A 9 kg laser chiller is carried in one hand by a grip on its roof, which has to stand a jerk of 350 N straight up. Two M5 screws come up through the roof 108 mm apart and reach 9.5 mm above it. From the line through the screws, the roof's front edge is 70 mm ahead and a filler cap begins 47 mm behind; the unit's height limit leaves 40 mm above the roof. Build rate is 2,000 a year, for indoor use.

I mould the grip in 30% glass-filled nylon, stiff and strong enough to be hollow. It is 124 mm long, 25 wide and 40 high, with 27 mm under the bar and about 90 mm between the legs for four fingers.

The bar is 13 mm deep and cored from below into a channel with walls of 3 to 4 mm, which avoids sinks and voids. With 350 N at mid-span the moment is 350 × 108 / 4 = 9.5 N·m. On a section modulus of about 200 mm³ that is 47 MPa, roughly half of what the damp material carries.

Each leg has a 6 mm hole for a threaded M5 insert, melted in from below, with a pocket on either side to keep the walls even. Finger gap, channel and pockets all open downwards with 1 to 2° of draft, so the tool needs no slides. The top is crowned to a 45 mm radius and its edges are rounded for the palm.

The part in CadQuery (millimetres):

```python
"""Handle."""

import cadquery as cq

HANDLE_L = 124
HANDLE_W = 25
HANDLE_H = 40
HANDLE_LEG = 16
HANDLE_CROWN = 45
HANDLE_BAR = 13
HANDLE_WALL = 3
HANDLE_POCKET = 34
HANDLE_HOLES = [(0, s * (HANDLE_L - HANDLE_LEG) / 2) for s in (-1, 1)]

span = HANDLE_L - 2 * HANDLE_LEG
room_h = HANDLE_H - HANDLE_BAR


def finger_room():
    room = (
        cq.Sketch()
        .push([(0, room_h / 2)])
        .trapezoid(span, room_h, 88)
        .reset()
        .vertices(">Y")
        .fillet(6)
    )
    return cq.Workplane("YZ").placeSketch(room).extrude(HANDLE_W, both=True)


crown = (
    cq.Workplane("XZ", origin=(0, 0, HANDLE_H - HANDLE_CROWN))
    .circle(HANDLE_CROWN)
    .extrude(HANDLE_L / 2 + 1, both=True)
)

part = (
    cq.Workplane("XY")
    .rect(HANDLE_W, HANDLE_L)
    .extrude(HANDLE_H + 1, taper=2)
    .intersect(crown)
)
# crowned top edges at the two ends, then the corners and long edges
part = part.edges(">Z").fillet(8)
part = (
    part.edges()
    .filter(lambda e: abs(e.Center().x) > 5 and e.Center().z > 1)
    .fillet(2.5)
)

# finger opening, with its rims rounded on both sides
part = part.cut(finger_room())
part = (
    part.edges()
    .filter(
        lambda e: abs(e.Center().x) > 5
        and 1 < e.Center().z < room_h + 1
        and abs(e.Center().y) < span / 2
    )
    .fillet(1.5)
)

# cored out from below
core = (
    cq.Sketch()
    .rect(HANDLE_W - 2 * HANDLE_WALL - 1, span + 3)
    .vertices()
    .fillet(2)
)
part = part.cut(
    cq.Workplane("XY").placeSketch(core).extrude(HANDLE_H - HANDLE_WALL - 1, taper=1)
)

pockets = (
    cq.Sketch()
    .push([(x + dx, y) for x, y in HANDLE_HOLES for dx in (-7.4, 7.4)])
    .rect(4.4, 9)
    .reset()
    .vertices()
    .fillet(1.5)
)
part = part.cut(
    cq.Workplane("XY").placeSketch(pockets).extrude(HANDLE_POCKET, taper=1)
)

screw_hole = cq.Solid.makeCone(3, 2.65, HANDLE_H - HANDLE_WALL - 1)
part = part.cut(
    cq.Workplane("XY")
    .pushPoints(HANDLE_HOLES)
    .eachpoint(lambda loc: screw_hole.moved(loc))
)

result = part
```
